This is the block that turns on a vehicle's fixed upright kingpin and carries a steered wheel. Two flanged bronze bushes, 32 mm outside, 12.5 mm long and with 2 mm flanges, press into it from above and below and run on the 25 mm pin in a fork 63.5 mm wide; a wheel spindle with a 19.9 mm spigot, 8 mm long, is welded to its outer side at mid-height, and a steering arm 40 mm wide and 9.5 mm thick to its rear side, 14 or 21 mm below the middle. A kerb strike lifts the wheel with 5.4 kN, 66.5 mm outboard of the pin, in grit and salt water, and the yearly need is 600.

Two welded neighbours want flat faces, so I start from 50.8 mm square S355 bar, which welds well and needs only sawing to length. Turned bar would have to be milled flat for the arm.

The length is 59 mm. With two 2 mm flanges that makes 63 mm in the 63.5 mm fork, which leaves 0.5 mm of end play. The 32 mm bore leaves a 9.4 mm wall, thicker than the spindle's 8 mm spigot, so the spigot stops short of the bore.

The wheel load makes 5.4 kN × 66.5 mm = 359 N m. The bushes sit at the far ends of the bore, 46.5 mm between centres, and take about 7.7 kN each.

The bore is finished after spindle and arm are welded on, because welding heat would pull a finished bore out of round. Both ends have a 0.5 mm lead-in for pressing. The 20 mm spindle hole breaks into the bore between the bushes and touches neither.

CAD program (build123d, mm):

```python
"""Knuckle."""

from build123d import *

BUSH_D = 32
BUSH_FLANGE = 2
LEAD_IN = 0.5
FORK_GAP = 63.5
EYE_HALF = FORK_GAP / 2 - BUSH_FLANGE - 0.25
KNUCKLE = 50.8


def at(point, z=(0, 0, 1), x=None):
    """A place whose z axis points along z."""
    return Plane(origin=point, z_dir=z, x_dir=x).location


def holes(places, d, depth, blind=False):
    """Drills into the work from each place; a blind hole ends in the drill's point."""
    profile = [(0, 0, 1.5), (d / 2, 0, 1.5), (d / 2, 0, -depth), (0, 0, -depth - 0.3 * d * blind)]
    drill = Solid.revolve(Face(Wire.make_polygon(profile)), 360, Axis.Z)
    add([place * drill for place in places], mode=Mode.SUBTRACT)


def seats(places, d, depth, both=False):
    """Reamed or bored holes with a lead-in at the mouth, or at both ends."""
    r, far = d / 2, [(d / 2, 0, LEAD_IN - depth), (d / 2 + LEAD_IN, 0, -depth)] if both else [(d / 2, 0, -depth)]
    profile = [(0, 0, 1), (r + LEAD_IN + 1, 0, 1), (r, 0, -LEAD_IN), *far, (0, 0, -depth)]
    reamer = Solid.revolve(Face(Wire.make_polygon(profile)), 360, Axis.Z)
    add([place * reamer for place in places], mode=Mode.SUBTRACT)


with BuildPart() as p:
    Box(KNUCKLE, KNUCKLE, 2 * EYE_HALF)
    seats([Pos(0, 0, EYE_HALF)], BUSH_D, 2 * EYE_HALF, both=True)
    holes([at((KNUCKLE / 2, 0, 0), (1, 0, 0))], 20, 14)

result = p.part
```
